A robot's base has two 8 mm aluminium plates, one above the other, whose bearing seats must line up. Two of these parts bring the upper plate into place as it is lowered.
- The plates' facing sides are 66 mm apart, set by other posts that also clamp them. This part must not hold the upper plate up.
- The lower plate has two 12 mm holes, 424 mm apart. The part stays in it for good.
- The upper plate has a 12 mm hole over one, and over the other a 12 mm wide slot that points at the first. It must lift off again by hand.
- A moving belt passes 14 mm from the axis of one post, between the plates.
- Sideways load only while the plate is being lowered.
- 40 a year.

This is a plain turned part: a 20 mm bar of 6061-T6 with a pin at each end. The body stays at bar size, which leaves 4 mm to the belt and gives the lower pin a 4 mm shoulder to be pressed home against.

The two pins differ by their fits. The lower one is 12.03 mm for a press in its 12 mm hole, and at 7 mm long it ends 1 mm inside the 8 mm plate. The upper one is 11.98 mm, so the plate slides on and off with 0.02 mm of play. Over 424 mm that play turns the plate by next to nothing.

The body is 65 mm long where the gap is 66. The upper plate therefore lands on the posts that are meant to carry it, and never on this shoulder. Chamfered ends lead the plate on.

The model, in CadQuery:

```python
"""Locating post, upright at its height in the robot: z = 0 is the floor, and the lower (chassis) plate's underside lies at z = 212."""

import cadquery as cq

BREAK = 0.5  # lead-in chamfer of turned edges
JOURNAL_PLAY = 0.02  # off the upper pin, which slides in the upper plate's hole
PRESS = 0.03
PLATE_T = 8
CHASSIS_Z = 212
TOP_Z = 286
CHASSIS_TOP, TOP_TOP = CHASSIS_Z + PLATE_T, TOP_Z + PLATE_T
LOCATOR_D = 20
LOCATOR_PIN = 12


def make_locating_post():  # brings the top plate's bearing seats over the chassis plate's
    # body between the plates
    post = (
        cq.Workplane("XY", origin=(0, 0, CHASSIS_TOP))
        .circle(LOCATOR_D / 2)
        .extrude(TOP_Z - 1 - CHASSIS_TOP)
        .edges("%CIRCLE")
        .chamfer(BREAK)
    )
    # lower pin, pressed into the chassis plate
    post = (
        post.faces("<Z")
        .workplane()
        .circle((LOCATOR_PIN + PRESS) / 2)
        .extrude(CHASSIS_TOP - (CHASSIS_Z + 1))
        .faces("<Z")
        .edges()
        .chamfer(BREAK)
    )
    # upper pin
    return (
        post.faces(">Z")
        .workplane()
        .circle((LOCATOR_PIN - JOURNAL_PLAY) / 2)
        .extrude(TOP_TOP - (TOP_Z - 1))
        .faces(">Z")
        .edges()
        .chamfer(BREAK)
    )


result = make_locating_post()
```
